- Needed: a fixed passage for a robot's cables through the middle of its turning first joint, keeping gear oil away from them.
- Datum: underside of the fixed steel ring that holds it, heights upward.
- The ring has a 70 mm bore, 31 mm long, with a flat face at its top.
- From height 40 to 225 a hollow shaft of 76 mm bore turns round it at up to 1100 rpm.
- A shaft seal for 70 mm sits in the turret at heights 257 to 265 and turns round the passage at up to 170°/s. Nothing may rise above 269.
- Each mouth takes a polymer bush, 60 × 65 × 30 mm.
- Connector modules of 34 × 14.2 mm are let down through it, then a bundle 47 mm across lies in it and twists.
- 300 a year.

The sleeve is gripped at one end only and must run true at the seal, 257 mm up. It is turned from C45 tube in one piece, and its seat and seal track are ground. Plain S355 is too soft for the track: it has under 200 HB, and a shaft seal asks for at least 45 HRC even at the 0.1 m/s here, or the lip wears a groove and lets oil through to the cables. So the track is induction-hardened to at least 45 HRC from height 250 to 266, before the mouth is opened to 65 mm and the track is ground. The hard case is about 1 mm deep, which leaves the inside soft enough to turn.

The seat is 70.05 mm, a press fit in the 70 mm bore. A 75 mm collar above it lands on the ring's face and sets the height. The tube goes on at 70 mm, which leaves 3 mm all round inside the turning shaft and is the seal's size.

The bore is 63 mm, opened to 65 mm for 30 mm at each mouth to take the bushes. The cables then touch polymer where they bend, not a steel edge. The wall is 3.5 mm, and 2.5 mm round the bushes. The sleeve is 268 mm long, so its top stands 3 mm above the seal, with a 1 mm chamfer. That is too short and steep to lead the lip on: it starts at 68 mm, where a 70 mm seal wants about 66 mm and a slope of 15 to 30°. The 2.5 mm wall has no room for that, so the seal is slid on over a mounting cone, set on the sleeve's top, that widens from 66 mm to just over 70 mm at 20° and covers the chamfer with a thin skirt. The cone is a fitting tool, and comes off once the seal is in.

The part in CadQuery (millimetres):

```python
"""Cable sleeve."""

import cadquery as cq

REDUCER_BELOW = 6  # the body's spigot under the flange
RING_Z = 156
R1_SEAT = 194
SLEEVE_D, SLEEVE_BORE, SLEEVE_COLLAR, SLEEVE_TOP = 70, 63, 76, 424
LINER = 60, 65, 30  # a polymer bush in each mouth of the sleeve keeps the cables off the steel
RING_PILOT = R1_SEAT - (REDUCER_BELOW + 1)
RING_SLEEVE_BORE = RING_PILOT - RING_Z


def steps(*rows, edge=0.5, hollow=False):
    """A stepped outside, or bore, from rows (diameter, z from, z to), chamfered at both ends."""
    points = [p for d, z0, z1 in rows for p in ((d / 2, z0), (d / 2, z1))]
    (r0, z0), (r1, z1), out = points[0], points[-1], edge if hollow else -edge
    return [(r0 + out, z0), (r0, z0 + edge), *points[1:-1], (r1, z1 - edge), (r1 + out, z1)]


# Of C45. The seal's track, z 250 to 266, is induction-hardened to at least 45 HRC; the seal goes on over a mounting cone.
length = SLEEVE_TOP - RING_Z
outside = steps((SLEEVE_D + 0.05, 0, RING_SLEEVE_BORE),
                (SLEEVE_COLLAR - 1, RING_SLEEVE_BORE, RING_SLEEVE_BORE + 5),
                (SLEEVE_D, RING_SLEEVE_BORE + 5, length), edge=1)
inside = steps((LINER[1], 0, LINER[2]),
               (SLEEVE_BORE, LINER[2], length - LINER[2]),
               (LINER[1], length - LINER[2], length), hollow=True)

sleeve = (
    cq.Workplane("XZ")
    .polyline([*outside, *inside[::-1]])
    .close()
    .revolve(360, (0, 0, 0), (0, 1, 0))
)

result = sleeve
```
